The front of a humanoid's pelvis is a bare metal plate and needs a cover that people see from close by. Measure x from the robot's middle, z from the hips' fore-aft axes, and depth from the plate's front face, forward positive.

The plate is 8 mm thick and reaches x ±145 and z -48 to 56. It has M3 threads at x ±111, z 49, and x ±119, z -38. Nothing stands out in front of it. Behind it, the hip cradles reach x ±158 and should be hidden from the front as well.

The thighs swing up in front to 53°, and their covers come close, so every millimetre of depth costs leg movement. Screw heads must not catch on clothes or on the thighs. It carries no load but its own weight and the odd knock. Five a year.

Depth is what matters, so the cover is a shallow tray whose front lies only 6 mm before the plate. Its rim reaches back 4 mm past the plate's face and hides the front half of the edge. It is 336 mm wide and 134 high, with a lobe over each hip, which also covers the cradles.

The skin is 3 mm thick. On such a wide, flat piece that alone would feel soft, so ribs 2 mm high and 2 wide cross the inside. They stop 1 mm short of the plate, so the cover sits on its four screw posts and does not rattle on the ribs. The ribs help only a little: even where they lie 40 mm apart, they make the skin just 28% stiffer, and a firm push in the middle still bends it until they meet the plate.

Each post leaves 2.5 mm under the screw head, and the M3 heads end 0.5 mm below the surface. The front edge has a 3 mm chamfer, and each lobe a shallow dish.

No mould of this size pays at five a year. It is printed in PA12 and painted.

The part in build123d (millimetres):

```python
"""Pelvis cover. x is the brief's, but y points backward, and the plate's front face lies at y = -70.
PELVIS_FACE and LOBE_DISH give z above the floor; the part's own z starts at the hips' axes, round(ROLL_Z) = 881 up."""

from math import cos, radians
from build123d import *

HIP_DROP = 60
THIGH = 400
SHIN = 375
ANKLE_Z = 60
SPLAY, HIP_BEND, KNEE_BEND = 3.3, 10, 21  # the stance
ANKLE_BEND = KNEE_BEND - HIP_BEND
ROLL_Z = ANKLE_Z + (HIP_DROP + THIGH * cos(radians(HIP_BEND)) + SHIN * cos(radians(ANKLE_BEND))) * cos(radians(SPLAY))
WALL = 2.5
PELVIS_FACE = [(0, 942, 0), (139, 942, 14), (170, 890, 30), (155, 828, 40), (109, 802, 45), (70, 822, 35), (54, 857, 10), (0, 857, 0)]  # x, z, corner radius
PELVIS_FRONT, LOBE_DISH = -76, (108, 860, 9, 0.5)  # the shallow dish in each lobe: x, z, radius, depth
CLEAR = {2: 2.4, 2.5: 2.9, 3: 3.4, 4: 4.5, 5: 5.5, 6: 6.6, 8: 9}
CAP_HEAD = {2: 3.8, 2.5: 4.5, 3: 5.5, 4: 7, 5: 8.5, 6: 10, 8: 13}  # ISO 4762
KEEL_FRONT = -62
FRONT_PLATE_T = 8
COVER_SCREWS = [(s * x, z - round(ROLL_Z)) for s in (1, -1) for x, z in ((111, 930), (119, 843))]


def outline(corners):
    """A face through corners (u, v) or (u, v, radius)."""
    face = Face(Wire.make_polygon([c[:2] for c in corners]))
    for c in corners:
        if len(c) > 2 and c[2]:
            face = face.fillet_2d(c[2], [face.vertices().sort_by_distance((*c[:2], 0))[0]])
    return face if face.normal_at().Z > 0 else -face


def both_sides(half):
    """The corners of an outline that is symmetric about u = 0, from those of one half."""
    return [c for c in half if c[0]] + [(-c[0], *c[1:]) for c in half[::-1] if c[0]]


X, Y, Z = Vector(1, 0, 0), Vector(0, 1, 0), Vector(0, 0, 1)
CUT = Mode.SUBTRACT


def spun(profile):
    """The solid of a profile (r, z) or (r, z, chamfer) about the z axis."""
    points = []
    for before, (r, z, *edge), after in zip(profile[-1:] + profile[:-1], profile, profile[1:] + profile[:1]):
        here = Vector(r, 0, z)
        points += [here + (Vector(p[0], 0, p[1]) - here).normalized() * edge[0] for p in (before, after)] if edge else [here]
    return Solid.revolve(Face(Wire.make_polygon(points)), 360, Axis.Z)


def facing(point, out):
    """A place whose z axis points along out."""
    return Plane(point, x_dir=Y if abs(Vector(out).X) > 0.9 else X - Vector(out).normalized() * Vector(out).normalized().X, z_dir=out).location


def slab(face, axis, start, end, mode=Mode.ADD):
    """Extrudes a face that is drawn in the two other axes, in their alphabetical order, from start to end along this one."""
    plane = {"x": Plane.YZ.offset(start), "y": Plane.XZ.offset(-start), "z": Plane.XY.offset(start)}[axis]
    extrude(plane * face, amount=abs(end - start), dir={"x": X, "y": Y, "z": Z}[axis] * (1 if end > start else -1), mode=mode)


def rounded(u0, u1, v0, v1, r):
    return outline([(u0, v0, r), (u1, v0, r), (u1, v1, r), (u0, v1, r)])


def drill(points, out, profile):
    """Takes a hole of the profile (diameter, depth) away at each point, from the side that out points to."""
    tool = spun([(0, 0), *[(d / 2, -depth) for d, depth in profile], *([(0, -profile[-1][1])] if profile[-1][0] else [])])
    add([facing(p, out) * tool for p in points], mode=CUT)


def counterbored(m, down, depth):
    return [(CAP_HEAD[m] + 1, 0), (CAP_HEAD[m] + 1, down), (CLEAR[m], down), (CLEAR[m], depth)]


def posts(points, out, d=11, length=90):
    """Round posts that start at the points and run outward."""
    return [Solid.make_cylinder(d / 2, length, Plane(facing(p, out))) for p in points]


def post_holes(points, out, m=3, floor=WALL, length=90):
    """The counterbored screw holes of such posts."""
    drill([Vector(p) + Vector(out) * length for p in points], out, counterbored(m, length - floor, length + 1))


face = [(x, z - round(ROLL_Z), r) for x, z, r in both_sides(PELVIS_FACE)]
rim, plate = KEEL_FRONT - 4, KEEL_FRONT - FRONT_PLATE_T
with BuildPart() as part:
    slab(outline(face), "y", PELVIS_FRONT, rim)
    chamfer(part.edges().group_by(Axis.Y)[0], 3)
    slab(Face(outline(face).outer_wire().offset_2d(-3)), "y", PELVIS_FRONT + 3, rim, CUT)
    for x in (-150, -80, -40, 0, 40, 80, 150):  # ribs
        slab(outline(face) & rounded(x - 1, x + 1, -150, 150, 0), "y", PELVIS_FRONT + 3, plate - 1)
    for z in (-35, 0):
        slab(outline(face) & rounded(-200, 200, z - 1, z + 1, 0), "y", PELVIS_FRONT + 3, plate - 1)
    x, z, r, deep = LOBE_DISH
    drill([(s * x, PELVIS_FRONT, z - round(ROLL_Z)) for s in (1, -1)], -Y, [(2 * r, 0), (2 * r - 4 * deep, deep)])
    add(posts([(x, plate, z) for x, z in COVER_SCREWS], -Y, length=4))
    post_holes([(x, plate, z) for x, z in COVER_SCREWS], -Y)

result = part.part
```
